- Fixes the front shell of a robot's trunk to its steel spine and carries a circuit board. Datum: the underside of the trunk's floor, on the middle line.
- Spine: two flat steel faces with M4 threads 40 mm to each side, 95 and 272 mm up.
- Shell: 3 mm ABS, about 218 mm wide inside near the floor and 300 mm at the shoulders. It ends 3 mm in front of the spine's faces, where a back shell of the same width meets it.
- Board: M3 standoffs 47 mm to each side, 118 and 238 mm up.
- The chest cover hangs on two hooks, 6 mm thick and 9 mm high, 60 mm to each side, 272 mm up. They pass through and drop 4 mm.
- The shell goes on from the front, over a floor 132 mm wide with a tongue 74 mm high.
- A round collar, 142 mm across, starts 326 mm up. Arm cables enter the frame 314 mm up, 14 mm to each side; another cable passes to the back at the right flank.
- 150 a year.

Everything this part touches lies in one plane, so a flat plate does it. It is 6 mm ABS sheet, routed to the shell's inside with 0.2 mm for the adhesive; a laser would melt the edge and give off hydrogen cyanide. Of the thickness, 2.85 mm is bonded into the front shell; along two flanks of 370 mm that makes 2100 mm² of glue, ample for a light shell. The rest stands out and centres the back shell. The whole gives enough depth to tap M3 for the board's standoffs without inserts.

Four 4.5 mm holes take the spine's screws. The rest of the outline is what has to pass:

- below, an opening 164 mm wide and 80 mm high clears floor and tongue as the shell slides on;
- above, a gap 148 mm wide, from 297 mm up, clears the collar and leaves the arm cables' entries open;
- at each flank, a slot 120 mm high; the right one lets a cable through to the back.

The hooks' slots are 6.8 mm wide and 14.2 mm high: hook, drop and 1.2 mm of play. They are routed with a 2 mm cutter, whose 1 mm corners the hooks clear. The cover is pushed in, drops behind the plate and can't fall forward.

CAD program (CadQuery, mm):

```python
"""Trunk bulkhead. Bonded into the trunk's front shell.

Drawn lying flat: y is the height above the robot's floor, so the brief's datum is y = 960 (WAIST_Z); z = 0 is the face on the spine.
"""

import math
from itertools import pairwise
import cadquery as cq

WALL = 3
DRAFT = 2                   # of the forming tools
TRIM = 6                    # a half shell is formed this far past its seam, and trimmed
BOND = 0.2                  # glue line
RIB = 6                     # bulkheads and seam ribs
WAIST_Z = 960
TRUNK_TOP = 1348
TRUNK_ROWS = [
    (945, 112, 106, 40, 106, 38), (985, 112, 106, 40, 106, 40), (1030, 114, 106, 44, 106, 54), (1060, 119, 106, 48, 106, 68),
    (1110, 129, 116, 52, 106, 84), (1165, 141, 128, 55, 106, 97), (1183, 145, 133, 56, 106, 99), (1198, 148, 124, 60, 106, 99),
    (1245, 154, 99, 70, 106, 99), (1295, 154, 72, 80, 106, 98), (1322, 153, 57, 86, 106, 96), (1342, 149, 45, 88, 98, 92),
    (TRUNK_TOP, 133, 30, 84, 82, 84), (TRUNK_TOP, 124, 22, 80, 72, 78)]
TRUNK_FULL = 2.3
SHOULDER_Z = 1274
COLLAR_D = 142
CLEAR = {3: 3.4, 4: 4.5, 5: 5.5, 6: 6.6}                    # clearance holes, ISO 273
DECK_T = 3


def corners(x, y):
    return [(x, y), (-x, y), (-x, -y), (x, -y)]


VOICE_Z = 1138
VOICE_HOLES = corners(47, 60)
TUBE = 25
BASE_FRONT_TOP = 1034
SPINE_X, SPINE_Z, BULKHEAD_SCREW_Z = 40, WAIST_Z + DECK_T, (1055, 1232)
BAR_BOTTOM = SHOULDER_Z - TUBE / 2
HOOK_X, HOOK_Z, HOOK_H, HOOK_DROP = 60, 1232, 9, 4


def tan(degrees):
    return math.tan(math.radians(degrees))


def faired(rows):
    """Rows on a smooth curve through the polygon of the given ones; straight runs stay straight."""
    for _ in range(2):
        inner = [tuple(p + f * (q - p) for p, q in zip(a, b)) for a, b in pairwise(rows) for f in (0.25, 0.75)]
        rows = [rows[0], *inner[1:-1], rows[-1]]
    return rows


def superellipse(angle, full):
    c, s = math.cos(angle), math.sin(angle)
    r = (abs(c) ** full + abs(s) ** full) ** (-1 / full)
    return r * c, r * s


def half_skin(rows, full, place, wall):
    """One side of a shell as a solid, lying wall under the outside; the skin turns over into a cap at the last row.

    rows: (way along, half width, depth above the seam, half width of the flat). place(way, across, height) puts a point into the robot.
    """
    steps, lean = 9, tan(DRAFT)
    middle, reach = (rows[0][0] + rows[-1][0]) / 2, (rows[-1][0] - rows[0][0]) / 2

    def spot(row, angle):
        way, half, depth, flat = row
        c, s = superellipse(angle, full)
        height = (depth + TRIM) * s - TRIM
        return cq.Vector(way, flat + (half - flat - lean * height) * c, height)

    wires = []
    for i, row in enumerate(rows):
        before, after, points = rows[max(i - 1, 0)], rows[min(i + 1, len(rows) - 1)], []
        for k in range(steps + 1):
            angle = math.pi / 2 * k / steps
            round_way = spot(row, angle + 0.001) - spot(row, angle - 0.001) if k < steps else cq.Vector(0, -1, 0)
            normal = round_way.cross(spot(after, angle) - spot(before, angle)).normalized()
            way, across, height = (spot(row, angle) - normal * wall).toTuple()
            if i == 0:
                way = row[0]
            elif i == len(rows) - 1:
                way = row[0] - wall
            if k == 0:
                height = -TRIM
            points.append((way - lean * height * (way - middle) / reach, across, height))
        one, other = ([place(w, side * a, h) for w, a, h in points] for side in (1, -1))
        over = (other[-1] - one[-1]).normalized()
        rise, fall = (q[1] * 4 - q[0] * 3 - q[2] for q in (one, other))
        marks, level = list(range(steps + 1)), over * (one[-1] - one[-2]).Length
        wires.append(cq.Wire.assembleEdges([
            cq.Edge.makeSpline(one, tangents=[rise * 0.5, level], parameters=marks, scale=False),
            cq.Edge.makeLine(one[-1], other[-1]),
            cq.Edge.makeSpline(other[::-1], tangents=[level, fall * -0.5], parameters=marks, scale=False),
            cq.Edge.makeLine(other[0], one[0])]))
    return cq.Solid.makeLoft(wires)


def trunk_skin(wall=0):
    """The front of the trunk."""
    rows = faired([r[:4] for r in TRUNK_ROWS])
    return half_skin(rows, TRUNK_FULL, lambda z, x, h: cq.Vector(x, -h, z), wall)


def cut_of(skin, y):
    """The outline of a skin in a plane across Y, laid flat: its x and y are the robot's X and Z."""
    plane = cq.Face.makePlane(1000, 1000, cq.Vector(0, y, 1150), cq.Vector(0, -1, 0))
    face = max(plane.intersect(skin).Faces(), key=lambda f: f.Area())
    return cq.Workplane(obj=face).rotate((0, 0, 0), (1, 0, 0), -90).translate((0, 0, y)).val()


def rounded_block(width, height, radius, y):
    return cq.Workplane(origin=(0, y, 0)).rect(width, height).extrude(RIB).edges("|Z").fillet(radius)


edge = cut_of(trunk_skin(WALL + BOND), -RIB / 2)
bulkhead = (
    cq.Workplane(obj=cq.Solid.extrudeLinear(edge, cq.Vector(0, 0, RIB)))
    .cut(cq.Workplane().box(400, 2 * (SPINE_Z + 8), 4 * RIB))
    .cut(rounded_block(COLLAR_D + 6, 108, 8, BAR_BOTTOM + 50))
    .cut(rounded_block(164, 2 * (BASE_FRONT_TOP + 6 - WAIST_Z), 20, WAIST_Z))
    .pushPoints([(-98, 1175), (98, 1175)])
    .slot2D(120, 54, 90)
    .cutBlind(RIB)
    .pushPoints([(x, HOOK_Z + HOOK_DROP / 2) for x in (-HOOK_X, HOOK_X)])
    .rect(RIB + 0.8, HOOK_H + HOOK_DROP + 1.2)
    .cutBlind(RIB)
    .pushPoints([(x, z) for x in (-SPINE_X, SPINE_X) for z in BULKHEAD_SCREW_Z])
    .circle(CLEAR[4] / 2)
    .cutBlind(RIB)
    .pushPoints([(x, VOICE_Z + y) for x, y in VOICE_HOLES])
    .circle(1.5)            # M3
    .cutBlind(RIB)
)

result = bulkhead
```
